This rotating valve decides when a pool cleaner turns left or right. Quantity: 60,000 a year.

Take the cam's axis as x = y = 0 and the shoulder of its drive shaft as height 0. The shaft above the shoulder is 7.5 mm across with two flats 5.6 mm apart. The shaft can rise 0.3 mm. A fixed plate lies 5.2 mm up with two ports in its underside, each 10 mm long in y and centred on y = 0: the right one from x 7.5 to 15.5, the left one from x −16.5 to −24.5. A boss 24 mm from the axis rises to 0.9 mm. Posts stand outside a radius of 28 mm.

The cam turns at 2.64 °/s. While a port is open the cleaner turns at 20 °/s. In each round the left port must give turns of about 380° and 190°, and the right port one of 300°, with straight runs between. Suction of up to 0.3 bar draws the cam to the ports. It runs in pool water, ungreased.

The two ports lie at different radii, so one flat disc can time both on separate tracks. It is moulded in acetal, which slides wet against the plate.

The disc is 52 mm across, because the left port's far corner is 25 mm from the axis. It is 3 mm thick, with its top 0.3 mm below the ports and its underside 1 mm above the boss.

Notch width is the wanted turn × 2.64 / 20: 50° and 25° for the left port, 40° for the right. From first opening to full closing the ports are open for longer, 84°, 59° and 107° of the cam's round, so the sum holds only if a part-open port turns the cleaner more slowly, in proportion to its open area. The right port's notch has its inner corners at radius 7.5 mm and the others at 16.8 mm, outside the right port's far corner at 16.3 mm. The inner edges are straight, so the 25° notch comes in to 16.4 mm, still just outside; the 50° one comes in to 15.2 mm, but there it lies over the right port's own notch. Spaced a quarter round apart in effect, the three turns leave straight runs between. The 25° and 40° notches are narrower than most of their ports and never open them fully. All three turns need a test.

A 12 mm hub stands on the shoulder. Its flats are 0.08 mm tight on the shaft, so no fastener is needed.

The model, in OpenSCAD:

```openscad
// Steering cam. The shoulder of the drive shaft, height 0 in the brief, lies at z = 109.8 here.

$fn = 192;

DRAFT = 0.6;
PRESS = 0.08;
CAM_R = 26;
CAM_Z = 111.7;
INNER_TRACK = 7.5;
OUTER_TRACK = 16.8;
CAM_NOTCHES = [[INNER_TRACK, 90, 40], [OUTER_TRACK, 90, 50], [OUTER_TRACK, 0, 25]];  // track, middle, width
TIMER_TOP = 107;
TIMER_SHAFT = 8;

neck = TIMER_TOP + 2.8;
cam_top = CAM_Z + 3;
eps = 0.01;

function polar(r, angle) = [r * cos(angle), r * sin(angle)];

// A convex outline at the mouth, narrowing to the floor by the draft.
module pocket(mouth, floor) {
    hull() {
        translate([0, 0, mouth])
            linear_extrude(eps) children();
        translate([0, 0, floor - eps])
            linear_extrude(eps)
                offset(delta = -(mouth - floor + eps) * tan(DRAFT)) children();
    }
}

module sector(inner, outer, middle, width) {
    polygon([
        polar(inner, middle - width / 2),
        polar(outer, middle - width / 2),
        polar(outer, middle),
        polar(outer, middle + width / 2),
        polar(inner, middle + width / 2)
    ]);
}

// The flats that drive the cam; the fixed plate above keeps it on.
module cam_key(grow = 0) {
    square([2 * (2.8 + grow), 20], center = true);
}

// Disc and hub, both widening by the draft to the plane where they meet.
module blank() {
    hub_r = TIMER_SHAFT / 2 + 2;
    rotate_extrude()
        polygon([
            [0, neck],
            [hub_r, neck],
            [hub_r + (CAM_Z - neck) * tan(DRAFT), CAM_Z],
            [CAM_R + (cam_top - CAM_Z) * tan(DRAFT), CAM_Z],
            [CAM_R, cam_top],
            [0, cam_top]
        ]);
}

difference() {
    blank();

    for (notch = CAM_NOTCHES)
        pocket(cam_top, CAM_Z)
            sector(notch[0], CAM_R + 3, notch[1], notch[2]);

    translate([0, 0, neck - eps])
        linear_extrude(cam_top - neck + 2 * eps)
            intersection() {
                cam_key(-PRESS / 2);
                circle(d = TIMER_SHAFT - 0.5 - PRESS);
            }
}
```
